Each of the 16 slots in a small motor's stator must be closed toward the bore, so that the wires can neither touch the steel tooth tips nor slip out through the 2.4 mm mouth. Just behind the tips the slot is 5.3 mm wide and it opens outward at 11.25 degrees a side; 0.25 mm film lines its flanks but not the tips, and runs 2.5 mm past both ends of the 40 mm core. The closing piece slides in endways with the coils, is then varnished in place, may see 140 °C at the hottest hour, and is needed 1.6 million times a year.

A flat strip would leave a bare line along each edge where the film stops. This piece is a channel instead: its base covers the tooth tips and the mouth, and its legs lap inside the film.

The section is 3 mm deep and 0.5 mm thick. Its base is 4.75 mm wide, so it covers about 1.2 mm of tooth tip at either side of the mouth. The legs spread with the slot to 5.9 mm and lie flat on the film. Outside corners are rounded to 0.8 mm.

The section never changes, so at this quantity it is bought as ready-formed PET channel and sawn to 45 mm, flush with the film at both ends. PET is usually rated for long life at about 130 °C. The hottest hours exceed that, which is the price of a cheap material.

CAD program (build123d, mm):

```python
"""Slot wedge. Covers the tooth tips and the slot's mouth; its legs lap inside the liner."""

from math import cos, radians, tan
from build123d import *

STACK_L = 40
SLOTS = 16
TOOTH_W = 4.4
SLOT_ROOT = 24.5
LINER_T = 0.25
CUFF = 2.5
WEDGE_T = 0.5
WEDGE_L = 3
WEDGE_BEND = 0.8


def outline(points):
    """A polygon; a third number rounds that corner."""
    with BuildSketch() as sketch:
        Polygon(*[p[:2] for p in points], align=None)
        for x, y, radius in (p for p in points if len(p) == 3):
            fillet(sketch.vertices().sort_by_distance((x, y, 0))[0], radius)
    return sketch.sketch


def slot_width(radius, inset):
    """Half the width between two parallel-sided teeth."""
    return radius * tan(radians(180 / SLOTS)) - (TOOTH_W / 2 + inset) / cos(radians(180 / SLOTS))


def slot_foot(inset, length):
    """The end of a lined slot that the wedge closes."""
    root, end = SLOT_ROOT + inset, SLOT_ROOT + length
    near, far, bend = slot_width(root, LINER_T + inset), slot_width(end, LINER_T + inset), WEDGE_BEND - inset
    return outline([(root, near, bend), (root, -near, bend), (end, -far), (end, far)])


with BuildPart() as wedge:
    with BuildSketch():
        add(slot_foot(0, WEDGE_L))
        add(slot_foot(WEDGE_T, WEDGE_L + 0.1), mode=Mode.SUBTRACT)
    extrude(amount=STACK_L + 2 * CUFF)

result = wedge.part
```
